When a layer of empty bottles is swept off a pallet, a wall on each side keeps it together. Design that wall.

- Bottles: 74 mm diameter, straight-sided from the base to 185 mm. The sheet they stand on is the datum.
- The wall is carried by a stainless steel bar, 850 mm long, 80 mm high and 12 mm thick, welded to its back. The bar's middle is 130 mm above the sheet.
- Lower edge at least 15 mm above the sheet, so that it clears the transfer table.
- Two end walls stand 1,050 mm apart when open; this wall lies between those planes.
- Behind the wall's face, 25 mm are free.
- Force: up to 270 N, spread along the layer. Bottles slide along the face.
- Wet glass; washed down by hand.
- 40 a year.

Bottles slide along this face, so it must be smooth, without joints or screw heads, and it gets wet. One folded sheet of 3 mm stainless 304 gives that.

The wall is 210 mm high, centred on the bar, and so covers 25 to 235 mm above the sheet. It meets the straight body from near the base up to the shoulder at 185 mm.

Its length is 1,040 mm, leaving 5 mm to each end wall. The carrying bar is 190 mm shorter, so the ends overhang by 95 mm. Lips of 15 mm along both long edges stiffen them. The lips point away from the glass, so bottles meet only the flat face, and they end level with the back of the 12 mm bar.

The part in FreeCAD (millimetres):

```python
"""Side wall. Its height runs along X and its length along Z; the origin lies in the middle of its face, 130 above the sheet, and the lips point to +Y."""

import FreeCAD as App
import Part
from FreeCAD import Vector

WALL_H = 210
WALL_T = 3
WALL_LIP = 15
SIDE_WALL_L = 1040


def rounded_block(w, y, depth, length, radius):
    """Block from y to depth, centred on X and Z, with its two long edges at y rounded."""
    block = Part.makeBox(w, depth - y, length, Vector(-w / 2, y, -length / 2))
    bends = [
        e for e in block.Edges
        if abs(e.BoundBox.ZLength - length) < 0.01 and abs(e.CenterOfMass.y - y) < 0.01
    ]
    return block.makeFillet(radius, bends)


def u_section(w, depth, t, length):
    """Sheet of thickness t, bent square with an inner radius of t."""
    outside = rounded_block(w, 0, depth, length, 2 * t)
    inside = rounded_block(w - 2 * t, t, depth, length, t)
    return outside.cut(inside)


length = SIDE_WALL_L

result = u_section(WALL_H, WALL_LIP, WALL_T, length)
Part.show(result)
```
